Eight posts hold the battery deck of a quadcopter above its clamp plate.

- Distance between clamp plate and deck: 50 mm, face to face.
- Deck: 2.5 mm thick, fixed from above by an M3 x 12 countersunk screw on the post's axis.
- Below: an M3 x 10 screw through 3 mm at four posts, and an M3 x 25 through 15 mm at the other four. All posts should be alike and fit either way up.
- Load: packs of 23 N, and 80 N when the battery plug is pulled, up and to the rear at 40° from the vertical. Assume that one post takes the 80 N.
- The nearest rigid component begins 6.5 mm from the post's axis.
- Every gram counts, as the craft flies.
- 16,000 a year.

The screws enter by 12 - 2.5 = 9.5 mm above, and by 7 or 10 mm below. An M3 thread 11 mm deep at each end takes all three, so one symmetrical post serves every place. The tapping drill goes to 14 mm to give the tap room.

At 8 mm diameter the post keeps 2.5 mm of wall round the thread and stays 2.5 mm clear of its neighbour. Strength doesn't decide, though the slanting pull bends the post. Its sideways part is 80 x sin 40° = 51 N. If only the foot holds the post, that makes 51 x 50 = 2,570 N mm, or 52 MPa on the section modulus of 49 mm³ left round the thread. The upright 61 N on 43 mm² adds 1.4 MPa. The sum is about 54 MPa, and 6061-T6 yields at about 240 MPa.

Aluminium 6061 makes a post of about 6 g. Steel would add some 12 g each, nearly 100 g a craft. Turning suits the piece, since 8 mm bar needs only facing, drilling, tapping and a 0.4 mm chamfer. Black anodising protects it.

CAD program (build123d, mm):

```python
"""Short post."""

import math
from build123d import *

PITCH = {2: 0.4, 3: 0.5, 4: 0.7, 8: 1.25}
BUTTON = {3: (5.7, 1.65, 2), 4: (7.6, 2.2, 2.5)}  # ISO 7380: head, its height, key
FLOOR_T = 3
ARM_T = 9
CLAMP_T = 3
CAGE_H = 62
FLOOR_Z = BUTTON[4][1]  # the craft stands on the heads of the arm screws
ARM_Z = FLOOR_Z + FLOOR_T
CLAMP_Z = ARM_Z + ARM_T
BAY_Z = CLAMP_Z + CLAMP_T
DECK_Z = ARM_Z + CAGE_H
SHORT_POST_D = 8
SHORT_POST_H = DECK_Z - BAY_Z
POST_THREAD, POST_DRILL, POST_CHAMFER = 11, 14, 0.4  # M3 at each end


def lathed(points):
    """The half section (r, z) of a round piece."""
    with BuildSketch(Plane.XZ) as section:
        with BuildLine():
            Polyline(*points, close=True)
        make_face()
    return section.sketch


def drill_point(d):
    return d / 2 / math.tan(math.radians(59))


d = SHORT_POST_D
height = SHORT_POST_H

core, c = (3 - PITCH[3]) / 2, POST_CHAMFER
end = [(0, POST_DRILL + drill_point(2 * core)), (core, POST_DRILL), (core, POST_THREAD), (1.5, POST_THREAD), (1.5, 0), (d / 2 - c, 0), (d / 2, c)]
with BuildPart() as part:
    revolve(lathed(end + [(r, height - z) for r, z in reversed(end)]), Axis.Z)

result = part.part
```
